A drone's outer wing folds down on three hinges a side, and we need the middle-knuckle half of each: 600 a year.

Put the datum on the pin's axis at mid-length, with x away from the fold, y along the pin and z into the wing. The outer face must be flush with the wing's skin at z = 0, which is also the height of the pin's axis.

The pin is a coiled spring pin, ISO 8750, 2.5 x 26. It sits tight in the opposite leaf and must turn in yours without play, with enough drag to hold a folded wing. The opposite leaf leaves a gap of 13.15 between its two knuckles. Your leaf is held by two M2.5 countersunk screws at x = 8, y = ±7.5. There is room to x = 14.2, y = ±13.2 and z = 2, with a groove of 2.7 radius round the pin.

Each hinge is pulled along x with up to 140 N at 3 g and swings 170 degrees. Outdoors, dusty.

Every leaf has the same cross-section, so I saw them from a length of aluminium hinge profile. Only the notches, the bore and two countersunk holes are left to cut.

The plate is 14 x 26 mm and 2 mm thick, with a knuckle of 2.2 mm radius. Both ends of the knuckle are notched away to leave an eye 13 mm wide, with 0.15 mm of end play in its gap. The bore is 2.52 mm. The spring pin is larger when free, so it presses on the bore: no play, and drag that holds the wing.

The pull acts 1 mm off the plate's middle. At the 13 mm neck this gives 140 N / 26 mm² = 5 MPa, plus 140 N mm / 8.7 mm³ = 16 MPa of bending. The total of about 22 MPa is far below the alloy's yield.

Anodising protects it outdoors.

The model, in FreeCAD:

```python
"""Eye leaf."""

import math

import FreeCAD as App
import Part
from FreeCAD import Vector

HINGE_L = 26
LEAF_W = 14
LEAF_T = 2
KNUCKLE_R, PIN_D, NOTCH, EYE_L, KNUCKLE_GAP = 2.2, 2.5, 2.9, 13, 0.15
PIN_BORES = (PIN_D - 0.02, PIN_D + 0.02)  # a spring pin, 2.8 across when free, sits in the fork and drags in the eye: no play, and a folded wing stays folded
LEAF_HOLES = [(8, -7.5), (8, 7.5)]
CLEARANCE = {2: 2.4, 2.5: 2.9, 3: 3.4, 4: 4.5}
SUNK_HEAD = {2: 4.48, 2.5: 5.6, 3: 6.72}  # ISO 10642
AFT = Vector(0, 1, 0)


def sunk_hole(point, thread, depth):
    """A 90 degree countersunk hole, from its head upward."""
    head_r = SUNK_HEAD[thread] / 2
    hole = Part.makeCylinder(CLEARANCE[thread] / 2, depth, point)
    return hole.fuse(Part.makeCone(head_r, 0, head_r, point))


def leaf_section(y):
    top_x = math.sqrt(KNUCKLE_R**2 - LEAF_T**2)  # where the knuckle meets the leaf's top
    start = Vector(top_x, y, LEAF_T)
    end = Vector(KNUCKLE_R, y, 0)
    knuckle = Part.Arc(start, Vector(-KNUCKLE_R, y, 0), end).toShape()
    flat = Part.makePolygon([end, Vector(LEAF_W, y, 0), Vector(LEAF_W, y, LEAF_T), start])
    return Part.Face(Part.Wire([knuckle] + flat.Edges))


eye = True

leaf = leaf_section(-HINGE_L / 2).extrude(AFT * HINGE_L)
leaf = leaf.cut(Part.makeCylinder(PIN_BORES[eye] / 2, HINGE_L, Vector(0, -HINGE_L / 2, 0), AFT))

notch_l = EYE_L + KNUCKLE_GAP
for s in (1, -1) if eye else (0,):
    y = s * (EYE_L + KNUCKLE_GAP / 2)
    leaf = leaf.cut(Part.makeBox(10, notch_l, 10, Vector(NOTCH - 10, y - notch_l / 2, -5)))

for x, y in LEAF_HOLES:
    leaf = leaf.cut(sunk_hole(Vector(x, y, 0), 2.5, LEAF_T))

result = leaf.removeSplitter()
Part.show(result)
```
